This cover closes the rear of an electric motor over its position encoder, keeps out coolant mist and chips to IP64 at up to 120 °C, and must come off for service without levering on painted faces; 2,000 are needed a year. Taking the motor's flat rear face and shaft axis as datum, it fits a bore 124 mm across and 7 mm deep, whose mouth flares over the outer 1.5 mm, and four M5 threads, 12 mm deep, on a 140 mm circle at 45° to the vertical. The encoder, 56 mm across, stands 13 mm out of the rear face, and a lifting lug on the same face has its lower edge 72 mm above the axis.

The cover needs a thin shell, four bosses and a sealed register, so I die-cast it in A380 and turn only the joint face, spigot and groove.

- **Room:** it is 18 mm high with a 2.5 mm end wall, which leaves 2.5 mm behind the encoder. At 130 mm square it reaches 65 mm from the axis, 7 mm short of the lug.
- **Seal:** a 123.91 mm spigot, 6 mm long, enters the bore. Its groove leaves 1.2 mm for a 1.5 mm O-ring, a squeeze of 20 %, and lies deeper than the flared mouth.
- **Casting:** walls have 2° of draft. The corners are cored out from the joint side, leaving 2.5 mm outer walls, ribs at the bosses that are 2.5 mm thick at the joint, and a wall of 6 to 7 mm round the encoder's room.
- **Removal:** two M5 threads on a 162 mm circle take jacking screws that push against the motor's rear face.

The M5 heads sit in 6 mm deep counterbores.

The part in CadQuery (millimetres):

```python
"""Encoder cover."""

from math import cos, radians, sin, tan
import cadquery as cq

LEAD = 0.5  # lead-in chamfer
SHIELD_PLAY = 0.09
CLEAR = {2.5: 3, 3: 3.4, 4: 4.5, 5: 5.5, 8: 9}  # clearance holes, ISO 273
GROOVE_W = 2.2
GROOVE_DEEP = 1.2
GROOVE_FROM = 2
CAST_DRAFT = 2
WELL_SEAT_D = 124
COVER_SIDE, COVER_CORNER_R, COVER_H, COVER_BORE, COVER_WALL, COVER_R, COVER_RIB = 130, 10, 18, 117, 2.5, 2.5, 2.5
COVER_SPIGOT_L = 6
COVER_CIRCLE = 140
COVER_SINK_D = 10
COVER_SINK = 6
COVER_BOSS_D, COVER_POCKET_R = 12.5, 1.5
JACKING_CIRCLE, JACKING_BOSS_D = 162, 9  # two M5 threads force the cover off its O-ring


def polar(r, angle):
    return r * cos(radians(angle)), r * sin(radians(angle))


def on_circle(d, count, start=0):
    return [polar(d / 2, start + 360 * k / count) for k in range(count)]


def slope(length, angle):
    return length * tan(radians(angle))


def rounded_square(side, radius):
    return cq.Sketch().rect(side, side).vertices().fillet(radius).reset()


def seal_groove(d, z):
    return (
        cq.Workplane("XY", origin=(0, 0, z))
        .circle(d / 2 + 1)
        .circle(d / 2 - GROOVE_DEEP)
        .extrude(GROOVE_W)
    )


COVER_PLACES = on_circle(COVER_CIRCLE, 4, 45)


def cover_room(mouth):
    return (
        cq.Workplane("XY", origin=(0, 0, mouth))
        .circle(COVER_BORE / 2 - slope(mouth, CAST_DRAFT))
        .extrude(COVER_H - COVER_WALL - mouth, taper=CAST_DRAFT)
        .faces(">Z")
        .edges()
        .fillet(COVER_R)
    )


def cover_body():
    return (
        cq.Workplane("XY")
        .placeSketch(rounded_square(COVER_SIDE, COVER_CORNER_R))
        .extrude(COVER_H, taper=CAST_DRAFT)
        .faces(">Z")
        .edges()
        .fillet(COVER_R)
    )


def cover_pockets():
    """They core out the corners from below, to both sides of the screws' bosses and their ribs."""
    sketch = rounded_square(
        COVER_SIDE - 2 * (COVER_WALL + COVER_POCKET_R), COVER_CORNER_R - COVER_WALL - COVER_POCKET_R
    ).circle(WELL_SEAT_D / 2 + COVER_WALL + COVER_POCKET_R, mode="s")
    for turn in (45, 135):
        sketch = sketch.rect(2 * COVER_SIDE, COVER_RIB + 2 * COVER_POCKET_R, angle=turn, mode="s")
    for places, boss in ((COVER_PLACES, COVER_BOSS_D), (JACKING_PLACES, JACKING_BOSS_D)):
        sketch = sketch.push(places).circle(boss / 2 + COVER_POCKET_R, mode="s").reset()
    return (
        cq.Workplane("XY")
        .newObject(sketch.clean().wires().vals())
        .toPending()
        .offset2D(COVER_POCKET_R)
        .extrude(COVER_H - COVER_WALL + 1, taper=CAST_DRAFT)
        .translate((0, 0, -1))
    )


JACKING_PLACES = on_circle(JACKING_CIRCLE, 2, 45)

cover_register = (
    cq.Workplane("XY")
    .circle((WELL_SEAT_D - SHIELD_PLAY) / 2)
    .extrude(-COVER_SPIGOT_L)
    .faces("<Z")
    .edges()
    .chamfer(LEAD)
)

cover = (
    cover_body()
    .cut(cover_pockets())
    .union(cover_register)
    .cut(cover_room(-COVER_SPIGOT_L))
    .cut(seal_groove(WELL_SEAT_D, -GROOVE_FROM - GROOVE_W))
    .faces(">Z")
    .workplane(origin=(0, 0, COVER_H))
    .pushPoints(COVER_PLACES)
    .cboreHole(CLEAR[5], COVER_SINK_D, COVER_SINK)
    .pushPoints(JACKING_PLACES)
    .hole(5)
)

result = cover
```
